Under the roof of a soldering machine, warm fumes must not drift from the soldering bay into the open unloading bay next to it. A screen is wanted across the joint, reaching at least 150 mm down from the roof rail's underside, which is 1,988 mm above the floor. It fits between two frame posts whose facing sides are 1,790 mm apart. The posts are 60 mm deep along the machine, and the screen may not stand out beyond them. It bears no load except its own weight. The frame is welded steel, powder-coated once it is complete. One goes into each machine, 100 a year.

The screen only has to stop slow, warm air, so thin sheet will do. I use 1.5 mm DC01, laser-cut and folded, which welds and coats with the frame.

The face is 1,788 mm wide, 2 mm less than the distance between the posts, and 198 mm high, so its lower edge hangs 1,790 mm above the floor. That is 48 mm deeper than asked.

The full 1,790 mm would leave no play: a screen folded 0.5 mm too wide, or a frame welded 0.5 mm too narrow, and it would not go in between the posts. At 1,788 mm there is 1 mm a side, which the welds bridge.

A flat strip of this length would flutter and warp under the welds. All four edges are therefore folded back by 40 mm. The long folds stiffen it, and the end folds stand along the posts, 1 mm off them, as weld flanges. At 40 mm they stay inside the posts' 60 mm. The inside radius is 3 mm, and the corners are left as narrow gaps, which hardly matter to a fume screen.

CAD program (FreeCAD, mm):

```python
"""Bulkhead, drawn lying down: x runs across the machine, y up from the lower edge, which hangs 1,790 mm above the floor.
The face is on z = 0, and the folds run back to z = -40."""

import math

import FreeCAD as App
import Part
from FreeCAD import Vector

X, Y, Z = Vector(1, 0, 0), Vector(0, 1, 0), Vector(0, 0, 1)
HALF_WIDTH = 975
HEIGHT = 2050
SKIN_T = 1.5
SKIN_DEPTH = 20
PANEL_R = 3
CORNER_GAP = 0.2
ROOF_T = 2
FRAME_TOP = HEIGHT - ROOF_T
TUBE = 60
FRAME_Y = HALF_WIDTH - SKIN_DEPTH
INNER_Y = FRAME_Y - TUBE
BULKHEAD_Z = 1790
WELD_GAP = 1  # from each end fold to its post, so that the screen goes in between them


def ends(span):
    return tuple(sorted(span)) if isinstance(span, tuple) else (-span / 2, span / 2)


def grown(span, by):
    low, high = ends(span)
    return low - by, high + by


def middle(span):
    return sum(ends(span)) / 2


def extent(span):
    low, high = ends(span)
    return high - low


def block(x, y, z):
    corner = Vector(ends(x)[0], ends(y)[0], ends(z)[0])
    return Part.makeBox(extent(x), extent(y), extent(z), corner)


def flange(at, out, up, width, height, t, r, ears=0):
    """A square bend of inside radius r with its leg. at: the middle of the sharp outside corner; the sheet runs out to it and folds up.
    ears: how far the leg reaches past each end of the bend."""
    outer = r + t
    along = out.cross(up)

    def point(u, v, w):
        return at + out * u + up * v + along * w

    def arc(radius, w):
        d = radius * math.sqrt(0.5)
        return Part.Arc(
            point(-outer, outer - radius, w),
            point(-outer + d, outer - d, w),
            point(-outer + radius, outer, w),
        ).toShape()

    w = -width / 2
    section = Part.Wire([
        arc(outer, w),
        Part.makeLine(point(0, outer, w), point(-t, outer, w)),
        arc(r, w),
        Part.makeLine(point(-outer, t, w), point(-outer, 0, w)),
    ])
    bend = Part.Face(section).extrude(along * width)

    w = -width / 2 - ears
    corners = [(0, outer), (0, height), (-t, height), (-t, outer), (0, outer)]
    leg = Part.Face(Part.makePolygon([point(u, v, w) for u, v in corners]))
    return bend.fuse(leg.extrude(along * (width + 2 * ears)))


def pan(u, v, depth, r, t=SKIN_T):
    """A sheet with its outer face on z = 0 and its edges folded to z = depth: both sides and both ends."""
    up = Z if depth > 0 else Z * -1
    left, right = grown(u, -r - t)
    sheet = block((left, right), grown(v, -r - t), (0, t * up.z))
    flanges = []
    for s, edge in zip((-1, 1), ends(u)):
        flanges.append(flange(Vector(edge, middle(v), 0), X * s, up, extent(v) - 2 * (r + t), abs(depth), t, r, ears=r - CORNER_GAP))
    for s, edge in zip((-1, 1), ends(v)):
        flanges.append(flange(Vector((left + right) / 2, edge, 0), Y * s, up, right - left, abs(depth), t, r, ears=r - CORNER_GAP))
    return sheet.multiFuse(flanges).removeSplitter()


# Keeps the fumes under the roof of the soldering bay
result = pan(2 * (INNER_Y - WELD_GAP), (0, FRAME_TOP - TUBE - BULKHEAD_Z), -40, r=PANEL_R)
Part.show(result)
```
